A robot arm needs one retaining piece that serves in three places, each with a thread-locked M6 screw. Twice it keeps a spur pinion on a motor shaft: the pinion's bore is 22 or 19 mm with a keyway 2.8 mm deep, its end stands 1 mm beyond the shaft, and its tooth roots are 43 mm across or more. Once it keeps a stop pin down: the screw stands 31 mm from the pin's centre, the pin is 30 across above a 40 mm shank, and a 4 mm root radius rises between them from a shoulder 1.4 below the surface. Spur teeth give no end thrust. Across all three places, 900 are used a year.

One size has to cover a 22 mm bore and also reach the stop pin's shoulder. At 30 mm across it laps the larger bore by 4 mm, or 1.2 mm at the keyway, and stays inside the tooth roots. Beside the pin its edge comes to 31 − 15 = 16 mm from the centre: 4 mm over the shank, and 0.1 mm clear of the root radius, so it is pushed outward by its hole's play before tightening.

There is no end thrust, so 3 mm of S235 is enough to stop a part from creeping off. It would not stand the full preload of a high-strength M6 across a 22 mm bore, which would dish it. The screw is therefore tightened lightly and relies on its thread lock.

The hole is 6.6 mm. A flat disc is laser-cut, tumbled to take off the burr, and blackened.

The model, in OpenSCAD:

```openscad
// End washer.

$fn = 96;

END_SCREW_CLEAR = 6.6;
WASHER_D = 30;
WASHER_T = 3;
eps = 0.01;

difference() {
    cylinder(d = WASHER_D, h = WASHER_T);
    translate([0, 0, -eps])
        cylinder(d = END_SCREW_CLEAR, h = WASHER_T + 2 * eps);
}
```
